A camera head turns endlessly on this part, which houses the pan drive. Datum: z up from its foot along the pan axis, y rearward; mm.

- Plate below: 162 × 172, with a gasket. M5 screws from below on radius 72.5, at 63° and every 90°. The plate's own M5 screws, on 132 × 142, are tightened from above.
- Spindle bearings 6805 (37 outside) at z 82 to 89 and 114 to 121; seal 40 outside, z 123 to 130.
- Drive hangs from a face at z 82 and reaches 64 from the axis. M4 at (±11, 28) and (0, 43); dowels 4 at (±18, 43); M3 at (±9, -29). A key must reach a set screw at z 55, through a hole that an M6 screw plug then closes.
- Service socket M16, facing forward, at x 28, z 60.
- Head: skirt, inside radius 52, from z 105; spindle flange from z 131.
- Push: 230 N at z 195.
- Outdoors, IP54; 100 a year.

It has to be a hollow bell with a thick roof, bored true for two bearings. A sand casting in A356 gives the bell cheaply at 100 a year, and milling finishes foot, roof, hub and bores. Cutting it from solid would turn most of a large block into chips.

The roof, from z 82 to 104, carries the drive underneath, and the hub above it rises to z 130. The two bearings sit 32 mm apart between centres. The 230 N push puts 230 × 109.5 / 32 = 787 N on the upper one, a light load for a 6805.

The outside is a cone, from 80 down to 57 mm radius, on a riser of 142 mm. The core opens toward the foot with 1.2° of draft, so it needs only one print. Four ribs on the riser hold the M5 threads.

A flange above the riser has four 12 mm holes for the driver that reaches the plate's screws. The drive's screws enter from the roof in counterbores, where the head covers them.

The model, in build123d:

```python
"""Pedestal."""

import math
from build123d import *

PITCH = {3: 0.5, 4: 0.7, 5: 0.8, 6: 1, 8: 1.25, 10: 1.5, 12: 1.75}
TAP_DRILL = {3: 2.5, 4: 3.3, 5: 4.2, 6: 5, 8: 6.8, 10: 8.5}
CLEAR = {3: 3.4, 4: 4.5, 5: 5.5, 6: 6.6, 8: 9, 10: 11}
LEAD_IN = 0.5
HEAD_SEAT_FIT = 0.01
DOWEL_GRIP = 0.02
DRAFT = 1.2
CAST_STOCK = 2
CORE_PRINT = 25
MAST_SCREWS = (132, 142)
RISER_R, RISER_H, RISER_WALL = 71, 28, 4.5
RIB_R, RIB_AT, RIB_TURN = 7, 72.5, 63
FLANGE, FLANGE_T, FLANGE_R, DRIVER_HOLE = (162, 172), 13, 12, 12
CONE_R, NECK_R, PEDESTAL_H = 80, 57, 104
PAD_HALF, PAD_TOP, SOCKET_AT, SOCKET_SEAT, SOCKET_SEAT_D = 43, 78, (28, 60), 78, 25
PAN_FACE, PAN_FACE_R, PAN_HUB_R, PAN_HUB_TOP = 82, 59, 25, 130
HEAD_BEARING, BEARING_SHOULDER_D = (25, 37, 7), 34  # 6805 with C3 clearance
HEAD_SEAT_R = (HEAD_BEARING[1] - HEAD_SEAT_FIT) / 2
PAN_SEAL = (30, 40, 7)
PAN_UPPER_AT = 114
DRIVE_FACE = 18
SET_SCREW_AT = -9
FORK_SCREWS, READER_SCREWS, DRIVE_GRIP = [(-11, 28), (11, 28), (0, 43)], [(-9, -29), (9, -29)], 12
FORK_DOWELS = [(-18, 43), (18, 43)]
FORK_DOWEL = (4, 20)


def ring_of(radius, count, start=0):
    return [(radius * math.cos(a), radius * math.sin(a)) for a in (math.radians(start + k * 360 / count) for k in range(count))]


def grid_of(across, along, middle=(0, 0)):
    """The corners of a rectangle; its two ends, if one side is 0."""
    return sorted({(middle[0] + i * across / 2, middle[1] + j * along / 2) for i in (-1, 1) for j in (-1, 1)})


def broken(profile):
    """The profile's points, with its chamfers drawn out."""
    points = []
    for k, p in enumerate(profile):
        if len(p) == 2:
            points.append(p)
            continue
        for q in (profile[k - 1], profile[(k + 1) % len(profile)]):
            share = p[2] / math.dist(p[:2], q[:2])
            points.append((p[0] + (q[0] - p[0]) * share, p[1] + (q[1] - p[1]) * share))
    return points


def outline(points, plane=Plane.XY):
    with BuildSketch(plane) as sketch:
        with BuildLine():
            Polyline(*[p[:2] for p in points], close=True)
        make_face()
        for x, y, radius in (p for p in points if len(p) == 3):
            fillet(sketch.vertices().sort_by_distance((x, y, 0))[0], radius)
    return sketch.sketch


def half_section(profile):
    return outline(broken(profile), Plane.XZ)


def circles(points, d, plane=Plane.XY):
    with BuildSketch(plane) as sketch:
        with Locations(*points):
            Circle(d / 2)
    return sketch.sketch


def oblong(size, radius=0, plane=Plane.XY, at=((0, 0),)):
    with BuildSketch(plane) as sketch:
        with Locations(*at):
            RectangleRounded(*size, radius) if radius else Rectangle(*size)
    return sketch.sketch


def at_x(x):
    return Plane.YZ.offset(x)


def at_y(y):
    """Sketches on it are in (x, z); its normal points forward."""
    return Plane.XZ.offset(-y)


def at_z(z):
    return Plane.XY.offset(z)


def drill_depth(m, depth):
    return depth + 3 * PITCH[m]


CUT = Mode.SUBTRACT
PEDESTAL_SCREWS = ring_of(RIB_AT, 4, RIB_TURN)
SLOPE = math.tan(math.radians(DRAFT))


def pedestal_core():
    """The room inside, with stock on its ceiling, on a print below the foot."""
    low, room_r, knee, ceiling = -CAST_STOCK, RISER_R - RISER_WALL + 0.2, PAN_FACE - 16, PAN_FACE - CAST_STOCK
    with BuildPart() as core:
        revolve(half_section([(0, low - CORE_PRINT), (room_r - 2, low - CORE_PRINT), (room_r, low), (room_r - (knee - low) * SLOPE, knee), (PAN_FACE_R + 1.5, ceiling), (0, ceiling)]), Axis.Z)
    return core.part


def pedestal_outside():
    """As it leaves the sand, with stock on the foot, the top and the hub."""
    low, top, hub_top, shoulder = -CAST_STOCK, RISER_H + FLANGE_T, PAN_HUB_TOP + CAST_STOCK, PEDESTAL_H + CAST_STOCK
    cone_top = NECK_R - (CONE_R - NECK_R) * CAST_STOCK / (PEDESTAL_H - top)
    with BuildPart() as casting:
        extrude(oblong(FLANGE, FLANGE_R, at_z(RISER_H)), FLANGE_T, taper=DRAFT)
        extrude(circles([(0, 0)], 2 * RISER_R, at_z(RISER_H)), low - RISER_H, taper=DRAFT)
        extrude(circles(PEDESTAL_SCREWS, 2 * RIB_R, at_z(RISER_H)), low - RISER_H, taper=DRAFT)
        revolve(half_section([(0, top), (CONE_R, top), (cone_top, shoulder), (PAN_HUB_R + CAST_STOCK + 1, shoulder), (PAN_HUB_R + CAST_STOCK, hub_top), (0, hub_top)]), Axis.Z)
        extrude(oblong((2 * PAD_HALF, 36), 4, at_z(top), [(0, 18 - CONE_R - 1)]), PAD_TOP - top, taper=DRAFT)
    return casting.part


PAN_BORE = [(0, PAN_FACE), (HEAD_SEAT_R + LEAD_IN, PAN_FACE), (HEAD_SEAT_R, PAN_FACE + LEAD_IN),
            (HEAD_SEAT_R, PAN_FACE + HEAD_BEARING[2]), (BEARING_SHOULDER_D / 2, PAN_FACE + HEAD_BEARING[2]),
            (BEARING_SHOULDER_D / 2, PAN_UPPER_AT), (HEAD_SEAT_R, PAN_UPPER_AT), (HEAD_SEAT_R, PAN_HUB_TOP - PAN_SEAL[2], LEAD_IN),
            (PAN_SEAL[1] / 2, PAN_HUB_TOP - PAN_SEAL[2]), (PAN_SEAL[1] / 2, PAN_HUB_TOP - LEAD_IN), (PAN_SEAL[1] / 2 + LEAD_IN, PAN_HUB_TOP), (0, PAN_HUB_TOP)]
DRIVE_HOLES = ((FORK_SCREWS, CLEAR[4], 8), (READER_SCREWS, CLEAR[3], 6.5))  # places, hole, counterbore
KEY_HOLE_Z = PAN_FACE - DRIVE_FACE + SET_SCREW_AT
PEDESTAL_TAP_DEPTH, KEY_HOLE, KEY_HOLE_DEPTH, SOCKET_THREAD, SOCKET_DEPTH = 14, 6, 20, (16, 1.5), 35

over = PAN_HUB_TOP + 2 * CAST_STOCK
with BuildPart() as pedestal:
    add(pedestal_outside())
    add(pedestal_core(), mode=CUT)
    split(bisect_by=Plane.XY)
    revolve(half_section([(0, PAN_HUB_TOP), (PAN_HUB_R, PAN_HUB_TOP), (PAN_HUB_R, PEDESTAL_H), (CONE_R, PEDESTAL_H), (CONE_R, over), (0, over)]), Axis.Z, mode=CUT)
    extrude(circles([(0, 0)], 2 * PAN_FACE_R), PAN_FACE, mode=CUT)
    revolve(half_section(PAN_BORE), Axis.Z, mode=CUT)
    for points, d, head in DRIVE_HOLES:
        extrude(circles(points, d, at_z(PAN_FACE)), DRIVE_GRIP, mode=CUT)
        extrude(circles(points, head, at_z(PEDESTAL_H)), PAN_FACE + DRIVE_GRIP - PEDESTAL_H, mode=CUT)
    extrude(circles(FORK_DOWELS, FORK_DOWEL[0] - DOWEL_GRIP, at_z(PAN_FACE)), PEDESTAL_H - PAN_FACE, mode=CUT)
    extrude(circles(PEDESTAL_SCREWS, 5), PEDESTAL_TAP_DEPTH, mode=CUT)
    extrude(circles(PEDESTAL_SCREWS, TAP_DRILL[5]), drill_depth(5, PEDESTAL_TAP_DEPTH), mode=CUT)
    extrude(circles(grid_of(*MAST_SCREWS), DRIVER_HOLE, at_z(RISER_H)), FLANGE_T, mode=CUT)
    extrude(circles([SOCKET_AT], SOCKET_SEAT_D, at_y(-SOCKET_SEAT)), 5, mode=CUT)
    extrude(circles([SOCKET_AT], SOCKET_THREAD[0], at_y(-SOCKET_SEAT)), -SOCKET_DEPTH, mode=CUT)
    extrude(circles([(0, KEY_HOLE_Z)], KEY_HOLE, at_x(-CONE_R)), KEY_HOLE_DEPTH, mode=CUT)  # M6, for a plug; lets a key reach the pan wheel's set screw

result = pedestal.part
```
